- Datum: J3 axis, +y drive side, forearm toward −x, z up. The roll axis J4 runs along x at z 15.
- Job: turns in the upper arm's fork (faces y ±52.5) and carries the forearm's roll drive. Peak 43 N m.
- J3 reducer: hub Ø38 at y 41, six M5 on Ø27; nose Ø63 to y 44. Cable side: bearing Ø52 x 7, outer ring fixed, y −44 to −51.
- J4 reducer: body Ø54, flange Ø70 seated at x −69, eight M3 on Ø64.
- J4 motor: 40 mm frame, 88 long, from x −21 rearward, 36 below J4. Its plate seats at x −25.8 on two M4 at y ±22, z 7. A belt joins it to the reducer; to tension it, a hook draws on the motor's shaft through an M6 port in the belly, at x −42.
- Fork's stop pin: Ø10, radius 34.5, tip at y −40, 244° of travel, from −126.5° to 117.5° about J3 (0° rearward, 90° up); pads need 41° more at each end; 4.5 kN.
- Cables enter at the bearing, are tied and earthed, leave along J4.
- Indoors, 300 a year.

Two drives at right angles and a cable path have to share one housing 102 mm wide, which leaves 1.5 mm to the fork on each side. I make it a barrel with an open tail: the J4 motor goes in from behind and lies under the cables, and a cap closes the end on three M3 screws.

The general wall is 4.5 mm, thickened to 8 mm where the J3 hub's M5 screws clamp. On the cable side the stop track circles the bearing seat. It is 11.2 mm wide for the 10 mm pin and 12 mm deep, so the pin's tip clears the floor by 1 mm. Its inner wall leaves 2.9 mm of metal round the bearing, and the boss of 43 mm radius leaves as much outside it.

A rib across the roof takes the plug bracket and two earth screws. The rounded hollow shape is sand cast in A356 on one core, then machined from five sides.

The model, in build123d:

```python
"""Elbow."""

import math
from collections import namedtuple
from functools import cache
from build123d import *

ARM_LENGTH = 217  # J2 to J3
ELBOW_OFFSET = 15  # J4 above J3
FOREARM_LENGTH = 244  # J3 to the wrist centre, along J4
CAST_FILLET = 2.2
KNEE_ANGLE = 24.5
FORK_R = 48
FORK_BOSS = 52.5
J4_SEAM, NOSE_R = -80, 38
ELBOW_ROWS = [(J4_SEAM, NOSE_R, NOSE_R, -NOSE_R, 2), (-74, 44, 45, -45.5, 2.3), (-64, 46.5, 47, -55, 2.6), (-48, 47, 47, -63, 2.8), (-20, 47, 47, -66.5, 2.8),
              (10, 47, 47, -66.5, 2.8), (42, 45, 45, -66, 2.8), (70, 42, 42, -64, 2.5)]
ELBOW_FACE, ELBOW_BOSS_R, ELBOW_TAIL = 51, 43, ELBOW_ROWS[-1][0]
BELLY_PORT, BELLY_BOSS = (-42, -51), 11
FLANK_PIP, FLANK_TILT = (-27, -40.5, 43.5), 28
LINK_WALL = 4.5
FOREARM_END = FOREARM_LENGTH + J4_SEAM - 1
COVER_SEAT = 3.2
GASKET_GAP = 1
DOWN = (Align.CENTER, Align.CENTER, Align.MAX)


def far(y):
    """A face at that y which looks toward the drive side."""
    return Pos(0, y, 0) * Rot(-90, 0, 180)


def near(y):
    """A face at -y which looks toward the cable side."""
    return Pos(0, -y, 0) * Rot(90, 0, 0)


def back(x, z=0):
    """A face at that x which looks backward."""
    return Location(Plane.YZ.offset(x)) * Pos(0, z)


def front(x, z=0):
    """A face at that x which looks forward."""
    return back(x, z) * Rot(0, 180, 0)


def oval(half, top, bottom, fullness, inset=0):
    """A superellipse: fullness 2 is an ellipse, 3 is nearly a rounded square."""
    bulge = lambda v: math.copysign(abs(v) ** (2 / fullness), v)
    quarter = [0, 9, 25, 45, 65, 81]
    turns = [math.radians(start + angle) for start in (-90, 0, 90, 180) for angle in quarter]
    points = [Vector((half - inset) * bulge(math.cos(t)), (top + bottom) / 2 + ((top - bottom) / 2 - inset) * bulge(math.sin(t))) for t in turns]
    return Face(Wire([Edge.make_spline(points, periodic=True, parameters=[start + angle for start in (0, 90, 180, 270) for angle in (0, 14, 30, 45, 60, 76)] + [360])]))


def circle(diameter, count, start=0):
    """The points of a bolt circle."""
    return [(diameter / 2 * math.cos(t), diameter / 2 * math.sin(t)) for t in (math.radians(start + 360 * k / count) for k in range(count))]


def on_rim(face, spots, inset=4):
    """Screw places just inside an outline, x pointing outward. A spot is an edge's number and a share of its length."""
    edges = face.edges()
    ways = [(edges[k] @ share, (edges[k] % share).cross(Vector(0, 0, 1))) for k, share in spots]
    return [Location(Plane(point - out * inset, out, (0, 0, 1))) for point, out in ways]


def points_of(places, hand=1):
    return [(hand * p.position.X, p.position.Y) for p in places]


Hollow = namedtuple("Hollow", "outside flange bolt_circle bolts body depth face bore shaft hub hub_circle hub_thread input input_circle")
HOLLOW_14 = Hollow(70, 7, 64, 8, 54, 26.5, 19, 14, 18, 45, 34, 3, 27, 20.5)
Cup = namedtuple("Cup", "outside flange bolt_circle screw body nose hub hub_circle hub_thread pitch recess seal")
CUP_17 = Cup(79, 8, 71, 4, 63, 29, 38, 27, 5, 43, 48, 53)
PILOT = 2
Bearing = namedtuple("Bearing", "bore outside width")
BEARING_6808 = Bearing(40, 52, 7)
BEARING_PRESS = 0.02
J4_CENTRES = 36
THIN_SHEET = 1.52
THICK_SHEET = 4.76
RIB_FACE, RIB_THICK, RIB_EDGE = 22, 10, 33  # across the elbow's roof
SHELF_HEIGHT = 30.5
SHELF_SCREWS = 10
FORK_SEAT = 70
J3_WALL = 8
J4_MOTOR_FACE = -21
SPOT_FACE = 14
SPOT_STOCK = 1.5
AT_J3_OUT = far(FORK_SEAT - CUP_17.nose)
AT_J4 = front(J4_SEAM + 11, ELBOW_OFFSET)
AT_J4_MOTOR = front(J4_MOTOR_FACE, ELBOW_OFFSET - J4_CENTRES) * Rot(0, 0, 90)
FLIP = Rot(180, 0, 0)
AT_SHELF = Pos(RIB_FACE, 0, SHELF_HEIGHT)
AT_BELLY = Pos(BELLY_PORT[0], 0, BELLY_PORT[1]) * FLIP
LIMITS = {1: (-160, 160), 2: (-120, 60), 3: (-60, 180), 4: (-180, 180), 5: (-110, 110), 6: (-360, 360)}
OVERRUN = {1: (2, 2), 2: (3, 3), 3: (1, 3), 5: (3, 3)}  # J3's lower pad begins early, so that its stroke ends before the forearm reaches the upper arm's drum, round the J2 axis
STOPS = {axis: (LIMITS[axis][0] - below, LIMITS[axis][1] + above) for axis, (below, above) in OVERRUN.items()}
STOP_HEAD = 8
TRACK_R, TRACK_WIDTH, TRACK_DEPTH = 34.5, 11.2, 12
PAD_LEAD = 41
PIN_ENDS = [KNEE_ANGLE - 90 + stop for stop in STOPS[3]]
Bolts = namedtuple("Bolts", "at points size length grip washers shallow", defaults=[(), False])
PITCH = {2.5: 0.45, 3: 0.5, 4: 0.7, 5: 0.8, 6: 1, 8: 1.25, 10: 0.75, 16: 1.5}
CLEARANCE = {2.5: 2.9, 3: 3.4, 4: 4.5, 5: 5.5}
HEAD = {3: 5.5, 4: 7, 5: 8.5, 8: 13}
Washer = namedtuple("Washer", "name bore outside thick")
WASHER_M4 = Washer("Washer M4", 4.3, 9, 0.8)
SPRING_M4 = Washer("Spring washer M4", 4.1, 7.6, 0.9)
TAIL_SPOTS = on_rim(oval(*ELBOW_ROWS[-1][1:]), [(0, share) for share in (0.14, 0.5, 0.86)], 4.5)
BRACKET_HOLES = [(0, -5), (0, 5)]


def cover_bolts(at, spots, hand=1):
    return Bolts(at, points_of(spots, hand), 3, 10, COVER_SEAT + GASKET_GAP)


def bracket_bolts(at):
    return Bolts(at, BRACKET_HOLES, 3, 6, THIN_SHEET)


def on_washers(bolts, *washers):
    return bolts._replace(grip=bolts.grip + sum(washer.thick for washer in washers), washers=washers)


def plate_bolts(at, points, length=12):
    return on_washers(Bolts(at, points, 4, length, THICK_SHEET), WASHER_M4)


def earth_bolts(at, *points):
    """A ring terminal lies in contact grease on a bare pad, under a plain washer and a spring washer."""
    return on_washers(Bolts(at, list(points), 4, 10, 0), WASHER_M4, SPRING_M4)


J3_OUTPUT = Bolts(AT_J3_OUT * FLIP, circle(CUP_17.hub_circle, 6), 5, 16, J3_WALL)
J4_FLANGE = Bolts(AT_J4, circle(HOLLOW_14.bolt_circle, HOLLOW_14.bolts), 3, 12, HOLLOW_14.flange)
J4_PLATE = plate_bolts(AT_J4_MOTOR * Pos(0, 0, THICK_SHEET) * FLIP, [(28, -22), (28, 22)])
ELBOW_EARTH = earth_bolts(back(RIB_FACE + 1, 39), (-18.5, 0), (18.5, 0))
TAIL_COVER = cover_bolts(back(ELBOW_TAIL, ELBOW_OFFSET), TAIL_SPOTS)._replace(length=8, grip=COVER_SEAT)
PLUG_BRACKET = bracket_bolts(AT_SHELF * back(0, SHELF_SCREWS) * Rot(0, 0, 90))
BELLY = Bolts(AT_BELLY, [(0, 0)], 6, 6, 0)
Seat = namedtuple("Seat", "at diameter depth fit", defaults=[False])
LEAD_IN = 0.5


def spot_faces(bolts, diameter=SPOT_FACE):
    return [Seat(bolts.at * Pos(x, y, SPOT_STOCK), diameter, SPOT_STOCK) for x, y in bolts.points]


def output_seats(at, face, body, hub):
    """In a driven link: room for the reducer's nose, and the pilot for its output, which lies that far below the face."""
    return [Seat(at * Pos(0, 0, face), body + 2, face - PILOT), Seat(at * Pos(0, 0, PILOT), hub, PILOT, True)]


def bearing_seats(at, bearing, shoulder, wall, oversize=-BEARING_PRESS, end_play=0):
    depth = bearing.width + end_play
    return [Seat(at, bearing.outside + oversize, depth, True), Seat(at * Pos(0, 0, -depth), shoulder, wall)]


ELBOW_SEATS = [Seat(front(J4_SEAM, ELBOW_OFFSET), HOLLOW_14.outside + 1, AT_J4.position.X - J4_SEAM), Seat(AT_J4, HOLLOW_14.body, 12, True),
               *output_seats(AT_J3_OUT, ELBOW_FACE - AT_J3_OUT.position.Y, CUP_17.body, CUP_17.hub), Seat(J3_OUTPUT.at * Pos(0, 0, J3_WALL + 2), 38, 2),
               *bearing_seats(near(ELBOW_FACE), BEARING_6808, 48, 9.5)]
ELBOW_THREADS = [J4_FLANGE, J4_PLATE, TAIL_COVER, PLUG_BRACKET, ELBOW_EARTH, BELLY._replace(length=9)]
Mark = namedtuple("Mark", "at length depth")
MARK_WIDTH = 1.6


def rim_mark(at, radius, depth):
    """A notch 1 mm into a rim, on its -x side."""
    return Mark(at * Pos(-radius - 4, 0), 10, depth)


J3_MARKS = Mark(front(-FORK_R, ARM_LENGTH) * Pos(-FORK_BOSS - 3, 0), 9, 3.8), rim_mark(far(ELBOW_FACE) * Rot(0, 0, 180), ELBOW_BOSS_R, 5)
J4_MARKS = rim_mark(front(J4_SEAM, ELBOW_OFFSET) * Rot(0, 0, -90), NOSE_R + 0.5, 3), rim_mark(back(FOREARM_END) * Rot(0, 0, -90), NOSE_R, 6)


def turned(profile):
    """A solid of revolution about z from (radius, height) points; a third number rounds that corner."""
    with BuildPart() as body:
        with BuildSketch(Plane.XZ) as section:
            Polygon(*[point[:2] for point in profile], align=None)
            for radius, height, rounding in (point for point in profile if len(point) == 3):
                fillet(section.vertices().sort_by_distance((radius, height))[0], rounding)
        revolve(axis=Axis.Z)
    return body.part


def post(place, diameter, length, mode=Mode.ADD):
    """Adds a cylinder that starts at a face and runs into the piece behind it."""
    with Locations(place):
        Cylinder(diameter / 2, length, align=DOWN, mode=mode)


def pip():
    """A cast mark beside a joint."""
    return turned([(0, -1), (4.5, -1), (2, 2, 3.5), (0, 2)])


def cast_boss(diameter, depth):
    return turned([(0, -depth), (diameter / 2 + 1, -depth), (diameter / 2, 0), (0, 0)])


def elbow_section(row, inset=0):
    return back(row[0], ELBOW_OFFSET) * oval(*row[1:], inset)


@cache
def elbow_skin():
    with BuildPart() as elbow:
        loft([elbow_section(row) for row in ELBOW_ROWS])
        for side in (far, near):
            add(side(0) * turned([(0, 12), (ELBOW_BOSS_R + 2, 12), (ELBOW_BOSS_R, ELBOW_FACE), (0, ELBOW_FACE)]))
            fillet(elbow.edges(Select.NEW), CAST_FILLET)
        add(AT_BELLY * cast_boss(BELLY_BOSS, 6))
        add(Pos(FLANK_PIP) * Rot(90 - FLANK_TILT, 0, 0) * pip())
    return elbow.part


def thread_depth(bolts):
    return round(bolts.length - bolts.grip + (2 if bolts.size == STOP_HEAD else 1), 1)


def drill_depth(bolts):
    return thread_depth(bolts) + (2 if bolts.shallow else 3) * PITCH[bolts.size]


def holes(at, points, diameter, depth):
    """Cuts holes from a face into the piece that is being built."""
    with Locations(*[at * Pos(x, y) for x, y in points]):
        Cylinder(diameter / 2, depth, align=DOWN, mode=Mode.SUBTRACT)


def tap(*joints):
    """Cuts the threads of these joints, with the drill's run-out under them."""
    cutters = []
    for bolts in joints:
        major, minor = bolts.size / 2, (bolts.size - PITCH[bolts.size]) / 2
        thread, drilled = -thread_depth(bolts), -drill_depth(bolts)
        hole = turned([(0, 0.3), (0, drilled - 0.36 * minor), (minor, drilled), (minor, thread), (major, thread), (major, 0.3)])
        cutters += [bolts.at * Pos(x, y) * hole for x, y in bolts.points]
    add(cutters, mode=Mode.SUBTRACT)


def clear(bolts, at=None, counterbore=0):
    """Cuts the clearance holes of a joint through what it clamps."""
    under_head = (at or bolts.at) * Pos(0, 0, bolts.grip)
    holes(under_head, bolts.points, CLEARANCE[bolts.size], bolts.grip)
    if counterbore:
        holes(under_head * Pos(0, 0, counterbore), bolts.points, HEAD[bolts.size] + 0.5, counterbore)


def bore(*seats):
    for seat in seats:
        r = seat.diameter / 2
        mouth = [(r, -LEAD_IN), (r + LEAD_IN, 0)] if seat.fit else [(r, 0)]
        add(seat.at * turned([(0, 0), (0, -seat.depth), (r, -seat.depth), *mouth]), mode=Mode.SUBTRACT)


def zero_mark(*marks):
    for mark in marks:
        with BuildSketch(Plane(mark.at)) as groove:
            SlotOverall(mark.length, MARK_WIDTH)
        extrude(groove.sketch, amount=-mark.depth, mode=Mode.SUBTRACT)


def screw_pads(bolts, width, angle=0, height=3):
    """Leaves a pad under each screw in the room that is being built, to be spot-faced."""
    with BuildSketch(Plane(bolts.at).offset(SPOT_STOCK)) as pads:
        with Locations(*bolts.points):
            SlotOverall(SPOT_FACE - 2, width, rotation=angle)
    extrude(pads.sketch, amount=-SPOT_STOCK - height, mode=Mode.SUBTRACT)


@cache
def elbow_room():
    with BuildPart() as room:
        loft([elbow_section(row, LINK_WALL) for row in [*ELBOW_ROWS[2:-1], (ELBOW_TAIL + 3, *ELBOW_ROWS[-1][1:])]])
        split(bisect_by=Plane.YZ.offset(AT_J4.position.X + 11))
        post(far(ELBOW_FACE), CUP_17.body + 11, 13, Mode.SUBTRACT)
        fillet(room.edges(Select.NEW), CAST_FILLET)
        post(AT_J3_OUT, 46, J3_WALL + 2, Mode.SUBTRACT)
        fillet(room.edges(Select.NEW), CAST_FILLET)
        post(near(ELBOW_FACE), 2 * ELBOW_BOSS_R + 2, TRACK_DEPTH + 3.5, Mode.SUBTRACT)
        fillet(room.edges(Select.NEW), CAST_FILLET)
        with BuildSketch(Plane(J4_PLATE.at).offset(-SPOT_STOCK)):  # lugs for the motor plate
            with Locations(*[(x, y + math.copysign(11, y)) for x, y in J4_PLATE.points]):
                RectangleRounded(14, 30, 4)
        extrude(amount=-10, mode=Mode.SUBTRACT)
        screw_pads(J4_PLATE, 7.5)
        with Locations(*[TAIL_COVER.at * spot * Pos(1, 0, 4) for spot in TAIL_SPOTS]):
            Cylinder(5, 16, align=DOWN, mode=Mode.SUBTRACT)
        with BuildSketch(Plane.XZ):  # the rib for the plug bracket and the earth screws
            with Locations((RIB_FACE, RIB_EDGE)):
                RectangleRounded(RIB_THICK, 40, 1.5, align=(Align.MAX, Align.MIN))
        extrude(amount=ELBOW_FACE, both=True, mode=Mode.SUBTRACT)
        screw_pads(ELBOW_EARTH, 10)
    return room.part


def stop_track():
    with BuildSketch() as track:
        with BuildLine(mode=Mode.PRIVATE) as middle:
            CenterArc((0, 0), TRACK_R, PIN_ENDS[0] - PAD_LEAD, PIN_ENDS[1] - PIN_ENDS[0] + 2 * PAD_LEAD)
        SlotArc(middle.wire(), TRACK_WIDTH)
    return near(ELBOW_FACE) * track.face()


with BuildPart() as elbow:
    add(elbow_skin())
    add(elbow_room(), mode=Mode.SUBTRACT)
    bore(*ELBOW_SEATS, *spot_faces(J4_PLATE), *spot_faces(ELBOW_EARTH))
    tap(*ELBOW_THREADS)
    clear(J3_OUTPUT)
    extrude(stop_track(), TRACK_DEPTH, (0, 1, 0), mode=Mode.SUBTRACT)
    zero_mark(J3_MARKS[1], J4_MARKS[0])

result = elbow.part
```
